The plastic cover of a robot's arm has a slot down its rear, so that it lifts off past a fixed conduit. This part stays on the arm, fills the slot and props the rear of the plate that carries the conduit's gland. Datum: the elbow axis and the arm's rim.

- Slot: 50 mm wide at the rim, narrowing to 44 mm at 182 mm height. No gap may pass a 12.5 mm probe.
- Arm: one M4 thread in the rim, 77 mm behind the axis.
- Gland plate: underside 178.2 mm above the rim, rear edge 68.9 mm behind the axis. It has two M4 clearance holes 54 mm behind the axis and 11 mm either side of the middle. It is screwed down from above, when nothing below can be reached.
- Load: a small share of the conduit's weight; two other legs carry the rest.
- Dry indoor air, in view. 500 are built yearly.

One strip of sheet with two folds makes the foot, the upright and the lip. It is laser-cut and bent from 1.9 mm DC01, which is enough because the other legs carry most of the load. Paint suits it to the view.

The upright's outer face stands 68.9 mm behind the axis, flush with the gland plate's edge. At 42 mm wide it leaves 1 mm each side at the top of the slot and about 4 at the bottom. That is well under the probe, so I keep the sides parallel.

The foot turns outward, where its single 4.5 mm hole can be reached from above once the cover is off. The lip turns inward under the gland plate. Nobody can hold a nut there, so its two 5.4 mm holes take M4 clinch nuts, pressed in before assembly. The inside bend radius of 2 mm is about the sheet's thickness, which this soft steel folds without cracking.

CAD program (CadQuery, mm):

```python
"""Rear strip."""

import cadquery as cq

CLEAR = {3: 3.4, 4: 4.5, 5: 5.5, 6: 6.6, 8: 9, 10: 10.5, 12: 12.5}
SHEET = 1.9
PLATE = 4.76
GLAND_PLATE_TOP = 183
CLINCH_SHANK_D = 5.4
STAND_H = GLAND_PLATE_TOP - PLATE
REAR_STRIP_W = 42
REAR_STRIP_Y = 67
REAR_STRIP_FOOT_Y = 82
REAR_STRIP_LIP_Y = 45
REAR_STRIP_R = 2
REAR_STRIP_FOOT_SCREWS, REAR_STRIP_TOP_SCREWS = [(0, 77)], [(-11, 54), (11, 54)]


REAR_STRIP = (REAR_STRIP_W, REAR_STRIP_Y, REAR_STRIP_FOOT_Y, REAR_STRIP_LIP_Y, SHEET, REAR_STRIP_R, REAR_STRIP_FOOT_SCREWS, REAR_STRIP_TOP_SCREWS)


def folded_leg(width, web, foot, lip, t, r, foot_screws, top_screws):
    """A leg of the gland plate's stand; along y its foot points outward and its lip inward."""
    return (
        cq.Workplane("YZ")
        .moveTo(foot, 0)
        .lineTo(web + t + r, 0)
        .tangentArcPoint((web, t + r), relative=False)
        .lineTo(web, STAND_H - t - r)
        .tangentArcPoint((web - r, STAND_H - t), relative=False)
        .lineTo(lip, STAND_H - t)
        .lineTo(lip, STAND_H)
        .lineTo(web - r, STAND_H)
        .tangentArcPoint((web + t, STAND_H - t - r), relative=False)
        .lineTo(web + t, t + r)
        .tangentArcPoint((web + t + r, t), relative=False)
        .lineTo(foot, t)
        .close()
        .extrude(width / 2, both=True)
        .copyWorkplane(cq.Workplane("XY", origin=(0, 0, t)))
        .pushPoints(foot_screws)
        .hole(CLEAR[4], t)
        .copyWorkplane(cq.Workplane("XY", origin=(0, 0, STAND_H)))
        .pushPoints(top_screws)
        .hole(CLINCH_SHANK_D, t)
    )


result = folded_leg(*REAR_STRIP)
```
